We need a rigid coupling between a motor and the coolant pump hanging below it. It consists of two identical halves; this is one half. Heights count from the plane where the two shafts meet.

- Pump shaft: 12 mm across, below the plane. A loose cross pin, 5 x 20 mm, passes through it at -12 mm and carries the thrust.
- Motor shaft: 14 mm across, above the plane. Its key is 5 mm wide and stands 2 mm proud, from 7 to 23 mm.
- The shaft ends must touch, as this sets the height of the impellers.
- Load: 1.03 Nm and 200 N downward, at 3,420 rpm.
- The halves must come off without moving either shaft.
- Room: 25 mm from the axis, from -37 to 27.5 mm. Above 20 mm the coupling stands in a hole 60 mm across; below that, two opposite sides are open.
- Coolant may splash it.
- 20,000 halves a year.

Two shafts of different size must be held in line and end to end, by halves that come off sideways. Each half is sand cast in iron, which takes M6 threads directly, and its ends lean 0.5 mm toward the back as draft.

The halves are bored as a pair on a shim. This leaves 1 mm between them, so the screws squeeze the shafts and not the split faces. The bore changes from 12 to 14 mm at 1 mm below the meeting plane, so the shafts touch each other before the step.

Each half has two clearance holes on one side and two M6 threads on the other, so one pattern serves both. Two screws grip each shaft. At 8 Nm one pulls 8 / (0.2 x 0.006) = 6,700 N. With friction of 0.1 the 12 mm shaft holds 2 x 0.1 x 13,400 x 0.006 = 16 Nm.

The pin's hole is blind, 10.5 mm from the axis, so the pin cannot work out. The screw heads are sunk to within 22 mm of the axis.

The half reaches up to 26 mm, into the hole above. To come off, it moves 10 mm out, clear of pin and key, then 7 mm down, and then out through the open side.

The model, in CadQuery:

```python
"""Coupling half. Two halves are bored together on a shim, and stay a pair.

z = 0 is the half's lower end; the shafts meet at z = 28.
PIN_Z and COUPLING_Z alone are heights above the pump's lower end.
"""

import cadquery as cq

SHAFT_D = 12
PIN_Z = 321
PIN_D = 5
COUPLING_D, COUPLING_L, COUPLING_Z, COUPLING_BACK, COUPLING_GAP = 44, 54, 305, 18, 1
CLAMP_Y, CLAMP_ROWS, CLAMP_SEAT, BORE_STEP, KEYWAY_END, PIN_L = 12, (13, 42), 7, 27, 35, 20
STUB_D = 14
KEY_W = 5
KEY_IN_HUB = 2.3


def coupling_casting(face):
    """Half a drum with a flat back; its split face lies at x = face."""
    r = COUPLING_D / 2
    drum = cq.Workplane("XY").center(-3, 0).circle(r + 0.3).extrude(COUPLING_L)
    return (
        cq.Workplane("XZ")
        .polyline([(face, 0), (COUPLING_BACK, 0.5), (COUPLING_BACK, COUPLING_L - 0.5), (face, COUPLING_L)])
        .close()
        .extrude(r, both=True)
        .intersect(drum)
    )


keyway = (
    cq.Workplane("YZ", origin=(0, 0, COUPLING_L))
    .slot2D(2 * (COUPLING_L - KEYWAY_END) + KEY_W, KEY_W, 90)
    .extrude(STUB_D / 2 + KEY_IN_HUB)
)
pin_hole = (
    cq.Workplane("YZ", origin=(0, 0, PIN_Z - COUPLING_Z))
    .circle(PIN_D / 2)
    .extrude(PIN_L / 2 + 0.5)
)
back = cq.Workplane("YZ", origin=(COUPLING_BACK, 0, 0))

half = (
    coupling_casting(COUPLING_GAP / 2)
    .copyWorkplane(cq.Workplane("XY", origin=(0, 0, COUPLING_L)))
    .cboreHole(SHAFT_D, STUB_D, COUPLING_L - BORE_STEP)
    .cut(keyway)
    .cut(pin_hole)
    .copyWorkplane(back)
    .pushPoints([(CLAMP_Y, z) for z in CLAMP_ROWS])
    .cboreHole(6.6, 11, COUPLING_BACK - CLAMP_SEAT)
    .copyWorkplane(back)
    .pushPoints([(-CLAMP_Y, z) for z in CLAMP_ROWS])
    .hole(6)
)

result = half
```
